Design the large spur gear of a toy car's step-up drive. It has 24 teeth and turns an 8-tooth pinion at 16 mm centres: module 1, 20°, tip 10.1 mm, root 6.0 mm, 7.8 mm wide, with a profile shift of +0.15 and teeth thinned by 0.1 mm. Take the pinion's mid-width as datum; the gear's own middle may sit up to 0.8 mm to one side of it. It goes on a cross axle, 4.75 mm over the tips with 1.8 mm ribs. A child pushes it on by hand, it must stay there, and it must come off again. Along the shaft there is 8.5 mm of room. The range also wants four holes for 4.8 mm pins on an 8 mm square round the axle. The gear runs dry, at 100 to 300 rpm, and sees 82 N mm when the motor stalls. Each car has two, so 40,000 a year.

Dry running against a plastic pinion points to acetal, moulded with the teeth wholly in one cavity half so that no parting line crosses them. The tooth force at stall is 82 / 12 = 6.8 N, so a 3.8 mm face is plenty. It stays within the 7.8 mm pinion even when it sits 0.8 mm off centre.

A shift of -0.15 answers the pinion's. With a tip of 25.3 mm and a root of 21.2 mm, both gears keep 0.35 mm at the bottom of the mesh.

The rim is joined to the hub by a 1.8 mm web. The hub is 7.8 mm long, to hold the gear square on its axle, and consists of four pin bosses bridged in pairs. A 13 x 1.8 mm slot runs through it along one arm of the cross. It lets the two halves spring apart when two pads in the other arm pinch the axle's tips by 0.08 mm. The mouths of the cross are flared, so a child finds the way in.

The model, in CadQuery:

```python
"""Gear. The axle runs along z, and z = 0 is the gear's own middle, which may sit up to 0.8 mm from the pinion's."""

from math import acos, asin, atan2, cos, degrees, hypot, pi, radians, sin, sqrt, tan
import cadquery as cq

PITCH = 8.0
SOCKET = 4.8
INSIDE_R = 0.4
CROSS_D, CROSS_RIB, CROSS_FILLET = 4.75, 1.8, 0.4
CROSS_PLAY, CROSS_GRIP, CROSS_RAMP = 0.05, 0.08, 1.8  # a cross hole is clear, but for two pads that pinch one pair of the axle's tips
CROSS_FLARE, CROSS_MOUTH = 0.2, 1.2  # its mouths are so much larger, over this length
HUB_L = 7.8
MODULE, PRESSURE_ANGLE, BACKLASH, SHIFT = 1.0, 20.0, 0.2, 0.15
GEAR_TEETH = 24
GEAR_TIP_D, GEAR_ROOT_D = 25.3, 21.2
GEAR_FACE, GEAR_WEB, GEAR_RIM_D = 3.8, 1.8, 19.2
GEAR_BOSS_D, GEAR_BRIDGE, GEAR_SLOT_L = 6.5, (5.2, 6.8), 13.0


def polar(radius, angle):
    return radius * cos(radians(angle)), radius * sin(radians(angle))


def level(z):
    return cq.Workplane("XY", origin=(0, 0, z))


def cross(z, less=0.0):
    """Section of the standard cross axle, smaller by `less` across its tips and ribs."""
    tip_r, rib, corner_r = (CROSS_D - less) / 2, (CROSS_RIB - less) / 2, CROSS_FILLET + less / 2
    centre = rib + corner_r
    tip = degrees(asin(rib / tip_r))
    bend_r, bend = hypot(centre, rib), degrees(atan2(rib, centre))
    s = level(z).moveTo(*polar(tip_r, -tip))
    for a in (0, 90, 180, 270):
        s = (
            s.threePointArc(polar(tip_r, a), polar(tip_r, a + tip))
            .lineTo(*polar(bend_r, a + bend))
            .threePointArc(polar(centre * sqrt(2) - corner_r, a + 45), polar(bend_r, a + 90 - bend))
            .lineTo(*polar(tip_r, a + 90 - tip))
        )
    return s.close()


def cross_hole(z0, z1, grip=CROSS_GRIP):
    """A cross hole with a lead-in at both mouths. Its two pads spring the hub oval, so that it slides on by hand and stays."""
    pad = (CROSS_D - grip) / 2
    pads = (
        cq.Workplane("XZ")
        .polyline([(pad + 2 * CROSS_FLARE, z0), (pad + 2 * CROSS_FLARE, z1), (pad, z1 - CROSS_RAMP), (pad, z0 + CROSS_RAMP)])
        .close()
        .revolve(360, (0, 0, 0), (0, 1, 0))
        .intersect(cq.Workplane("XY").box(2 * CROSS_D, CROSS_RIB + 2 * CROSS_FLARE, 2 * HUB_L))
    )
    p = cross(z0 + CROSS_MOUTH, -CROSS_PLAY).extrude(z1 - z0 - 2 * CROSS_MOUTH)
    for mouth, waist in ((z0, z0 + CROSS_MOUTH), (z1, z1 - CROSS_MOUTH)):
        sections = [cross(mouth, -CROSS_FLARE).val(), cross(waist, -CROSS_PLAY).val()]
        if mouth > waist:
            sections.reverse()
        p = p.union(cq.Workplane(obj=cq.Solid.makeLoft(sections, True)))
    return p.cut(pads)


def toothed(z, teeth, shift, tip_d, root_d, first=0.0):
    """Involute teeth, the first at that angle; inside the base circle the flanks run radially."""
    pitch_r, alpha = MODULE * teeth / 2, radians(PRESSURE_ANGLE)
    base_r, involute = pitch_r * cos(alpha), lambda a: tan(a) - a
    thickness = MODULE * (pi / 2 + 2 * shift * tan(alpha)) - BACKLASH / 2
    radii = [base_r + (tip_d / 2 - base_r) * (k / 4) ** 1.5 for k in range(5)]
    flank = [(r, degrees(thickness / 2 / pitch_r + involute(alpha) - involute(acos(base_r / r)))) for r in radii]
    step, foot = 360 / teeth, flank[0][1]
    s = level(z).moveTo(*polar(root_d / 2, first - foot))
    for middle in (first + k * step for k in range(teeth)):
        rise = [polar(r, middle - half) for r, half in flank]
        fall = [polar(r, middle + half) for r, half in reversed(flank)]
        s = (
            s.lineTo(*rise[0])
            .spline(rise[1:], includeCurrent=True)
            .threePointArc(polar(tip_d / 2, middle), fall[0])
            .spline(fall[1:], includeCurrent=True)
            .lineTo(*polar(root_d / 2, middle + foot))
            .threePointArc(polar(root_d / 2, middle + step / 2), polar(root_d / 2, middle + step - foot))
        )
    return s.close()


gear = (
    toothed(-GEAR_FACE / 2, GEAR_TEETH, -SHIFT, GEAR_TIP_D, GEAR_ROOT_D, 180 / GEAR_TEETH)
    .extrude(GEAR_FACE)
    .cut(cq.Workplane("XY").cylinder(GEAR_FACE, GEAR_RIM_D / 2))
    .union(cq.Workplane("XY").cylinder(GEAR_WEB, GEAR_RIM_D / 2))
)
gear = gear.edges("%CIRCLE").filter(lambda e: abs(e.Center().z) < GEAR_WEB / 2 + 0.01).fillet(INSIDE_R)

# four pin bosses, bridged in pairs to form the hub
bosses = level(-HUB_L / 2).rarray(PITCH, PITCH, 2, 2).circle(GEAR_BOSS_D / 2).extrude(HUB_L)
bridge = cq.Workplane("XY").box(GEAR_BRIDGE[1], GEAR_BRIDGE[0], HUB_L)
gear = gear.union(bosses.union(bridge))

# pin holes, and the slot that lets the hub spring
pins = level(-HUB_L).rarray(PITCH, PITCH, 2, 2).circle(SOCKET / 2).extrude(2 * HUB_L)
slot = level(-HUB_L).slot2D(GEAR_SLOT_L, CROSS_RIB, 90).extrude(2 * HUB_L)
gear = gear.cut(pins).cut(slot)

result = gear.cut(cross_hole(-HUB_L / 2, HUB_L / 2))
```
